A lifting roller table has a flat grid plate on top and, welded under it, upright rails along both sides that carry the load rollers.
- The facing sides of the two inner rails are 590 mm apart. The rails are 100 mm deep and 9.5 mm thick.
- At four stations along the table, something must join the two rails and the grid, so that the rails stay upright.
- Load: a cargo unit that comes on askew pushes a rail sideways with about 2 kN.
- Nothing may hang lower than the rails.
- The joint is permanent, and the table is painted afterwards.
- Four per table, 120 a year.

Strength is no issue here: 2 kN along a plate of 75 × 9.53 mm is 3 MPa. What counts is how firmly the plate holds the rails upright, so depth matters more than thickness.

It is a plain rectangle, 590 mm long and 75 mm deep, welded to the grid along its top edge and to a rail at each end. That joins the upper three quarters of each rail to the grid and ends 25 mm above the rails' lower edges. The grid also keeps the long, thin plate from buckling.

S355 of 9.53 mm, the same thickness as the rails, gives even welds. It is laser-cut, because the length between the rails sets their spacing while the table is welded.

The part in FreeCAD (millimetres):

```python
"""Table tie, drawn lying flat: x runs across the table from its middle, and y is the height above the floor with the table lowered."""

import FreeCAD as App
import Part
from FreeCAD import Vector

T3 = 3.04
T8 = 7.94
T10 = 9.53
DECK_TOP = 362
ROLLER_X = 340
DECK_Z = DECK_TOP - T3
GRID_Z = DECK_Z - T8
RAIL_H = 100
RAIL_GAP = 71
RAIL_Z = GRID_Z - RAIL_H
RAIL_OUTSIDE = RAIL_GAP / 2 + T10


def make_table_tie():
    x0, y0 = RAIL_OUTSIDE - ROLLER_X, RAIL_Z + RAIL_H / 4
    x1, y1 = ROLLER_X - RAIL_OUTSIDE, GRID_Z
    return Part.makeBox(x1 - x0, y1 - y0, T10, Vector(x0, y0, 0))


result = make_table_tie()
Part.show(result)
```
